This bracket holds the left side of a scanner under a drone. Datum: the aircraft's centre line at the height of the face that the scanner's saddle is drawn up against; x left, y aft, z up.

The saddle's pad presses up at z = 0, from x = 40 to 57, on two feet that reach from y = ±14 to ±24. Its side rib bears outward at x = 59.8, down to z = -29. A 4 mm pin rises at (46, 10). A latch keeper is screwed on outside with M3 at y = ±16, z = -14.5.

Above, six soft isolators with M3 screws stand on z = 54, at (91, ±107), (73.4, ±118.4) and (90.9, ±126.1).

The latch squeezes keeper and pad together with 176 N. In a landing 108 N hangs on the bracket, centred at y = 30. Outdoors; 100 a year.

The load enters at one low seat and leaves at two places far fore and aft, 54 mm higher. One folded sheet can join them: 1.9 mm 5052-H32, laser-cut, bent at 2 mm inside radius and painted.

The root is an upright wall with its inner face at x = 60, where the pad's rib bears. Its top folds inward as a seat 52 mm long, with a 4.2 mm hole for the pin. The latch bends the seat with 176 N x 11 mm; over 52 x 1.9² / 6 = 31 mm³ that is about 62 MPa.

From each end of the root an arm splays out 33 degrees and rises. It stands on edge, 29 mm deep at the root. As it rises at 39 degrees, it is only 24 mm deep square to its run, and the isolators' offset bends it sideways too: the aft one's 68 N gives 25 MPa in bending on edge, 72 in bending across the sheet and 44 in twist. Together that is about 123 MPa, and 5052-H32 yields at about 190. Each arm ends in a flat ear for three isolators. Ears and root have 4.2 mm holes for clinch nuts, as the sheet is too thin to tap.

The part in FreeCAD (millimetres):

```python
"""Payload brace; x = 0 is the root's inner face, 60 left of the aircraft's centre line."""

import FreeCAD as App
import Part
from FreeCAD import Vector
from math import cos, radians, sin

SIDES = (1, -1)

THICK = 1.9
CLINCH_HOLE = 4.2
BAY_Z = 299.5
BAY_FLOOR = BAY_Z + THICK
POST_L = 18
CROSS_TOP = BAY_FLOOR - POST_L
BRACE_X, BRACE_ROOT_Y, BRACE_SPLAY, BRACE_L, BRACE_BEND = 60, 34, 33, 102, 2
BRACE_SEAT_Z, BRACE_LOW_Z, BRACE_SEAT_W, BRACE_SEAT_Y = 225, 194, 22, 26
EAR_FROM, EAR_W, EAR_R, EAR_SCREWS = 63, 48, 6, [(76, 15), (76, 36), (92, 25.5)]
DAMPER_GAP = 2.5
BRACE_TOP = CROSS_TOP - THICK - DAMPER_GAP
PIN_X = 46
PIN_Y = 10
PIN_HOLE = 4.2
KEEPER_TOP = 222
KEEPER_SCREW = (16, 11.5)

XZ = App.Rotation(Vector(1, 0, 0), 90)
YZ = App.Rotation(Vector(1, 1, 1), 120)


def bend_section(centre, inner, thickness, start, end):
    """A bend of sheet about centre, from one angle to another."""
    def point(r, angle):
        a = radians(angle)
        return Vector(centre[0] + r * cos(a), centre[1] + r * sin(a), 0)

    outer, middle = inner + thickness, (start + end) / 2
    return Part.Face(Part.Wire([
        Part.Arc(point(inner, start), point(inner, middle), point(inner, end)).toShape(),
        Part.LineSegment(point(inner, end), point(outer, end)).toShape(),
        Part.Arc(point(outer, end), point(outer, middle), point(outer, start)).toShape(),
        Part.LineSegment(point(outer, start), point(inner, start)).toShape(),
    ]))


def ear_point(u, v):
    """In the aircraft's plan, on the rear left ear: u along the brace's arm, v inward from its outer face."""
    a = radians(BRACE_SPLAY)
    return BRACE_X + THICK + BRACE_BEND * (1 - cos(a)) + u * sin(a) - v * cos(a), BRACE_ROOT_Y + BRACE_BEND * sin(a) + u * cos(a) + v * sin(a)


BRACE_RISE, BRACE_DROP = BRACE_TOP - BRACE_SEAT_Z, BRACE_LOW_Z - BRACE_SEAT_Z


def brace_root():
    """In y and z; z = 0 is the seat for the saddle."""
    root = Part.makeBox(THICK, 2 * BRACE_ROOT_Y, -BRACE_BEND - BRACE_DROP, Vector(0, -BRACE_ROOT_Y, BRACE_DROP))
    for s in SIDES:
        at = Vector(-1, s * KEEPER_SCREW[0], KEEPER_TOP - KEEPER_SCREW[1] - BRACE_SEAT_Z)
        root = root.cut(Part.makeCylinder(CLINCH_HOLE / 2, THICK + 2, at, Vector(1, 0, 0)))
    return root


def brace_seat(side):
    seat = Part.makeBox(BRACE_SEAT_W - BRACE_BEND, 2 * BRACE_SEAT_Y, THICK, Vector(-BRACE_SEAT_W, -BRACE_SEAT_Y, 0))
    corners = [e for e in seat.Edges if e.Length < THICK + 0.01 and e.CenterOfMass.x < -BRACE_SEAT_W + 0.01]
    seat = seat.makeFillet(4, corners)
    return seat.cut(Part.makeCylinder(PIN_HOLE / 2, THICK + 2, Vector(PIN_X - BRACE_X, side * PIN_Y, -1)))


def brace_arm():
    """In u and z, up to the bend of its ear."""
    top = BRACE_RISE - THICK - BRACE_BEND
    points = [(0, BRACE_DROP), (7, BRACE_DROP), (BRACE_L - 6, top - 9), (BRACE_L, top - 9), (BRACE_L, top), (EAR_FROM, top), (EAR_FROM, top - 3), (4, -BRACE_BEND), (0, -BRACE_BEND)]
    outline = Part.makePolygon([Vector(u, 0, z) for u, z in points + points[:1]])
    return Part.Face(outline).extrude(Vector(0, THICK, 0))


def brace_ear():
    """In u and v."""
    start = THICK + BRACE_BEND
    ear = Part.makeBox(BRACE_L - EAR_FROM, EAR_W - start, THICK, Vector(EAR_FROM, start, BRACE_RISE - THICK))
    corners = [e for e in ear.Edges if e.Length < THICK + 0.01 and e.CenterOfMass.y > EAR_W - 0.01]
    ear = ear.makeFillet(EAR_R, corners)
    for u, v in EAR_SCREWS:
        ear = ear.cut(Part.makeCylinder(CLINCH_HOLE / 2, THICK + 2, Vector(u, v, BRACE_RISE - THICK - 1)))
    return ear


x, y = ear_point(0, 0)
frame = App.Placement(Vector(x - BRACE_X, y, 0), App.Rotation(Vector(0, 0, 1), 90 - BRACE_SPLAY))  # x is u, y is v
corner = THICK + BRACE_BEND

ear_bend = bend_section((corner, BRACE_RISE - corner), BRACE_BEND, THICK, 90, 180)
ear_bend.Placement = App.Placement(Vector(EAR_FROM, 0, 0), YZ)
ear_bend = ear_bend.extrude(Vector(BRACE_L - EAR_FROM, 0, 0))
arm = brace_arm().fuse([ear_bend, brace_ear()]).removeSplitter()
arm = arm.transformed(frame.toMatrix())

root_bend = bend_section((corner, BRACE_ROOT_Y), BRACE_BEND, THICK, 180 - BRACE_SPLAY, 180)
root_bend.translate(Vector(0, 0, BRACE_DROP))
root_bend = root_bend.extrude(Vector(0, 0, -BRACE_DROP - BRACE_BEND))
half = root_bend.fuse(arm).removeSplitter()

seat_bend = bend_section((-BRACE_BEND, -BRACE_BEND), BRACE_BEND, THICK, 0, 90)
seat_bend.Placement = App.Placement(Vector(0, BRACE_SEAT_Y, 0), XZ)
seat_bend = seat_bend.extrude(Vector(0, -2 * BRACE_SEAT_Y, 0))

brace = brace_root().fuse([half, half.mirror(Vector(0, 0, 0), Vector(0, 1, 0)), seat_bend, brace_seat(1)]).removeSplitter()

result = brace
Part.show(result)
```
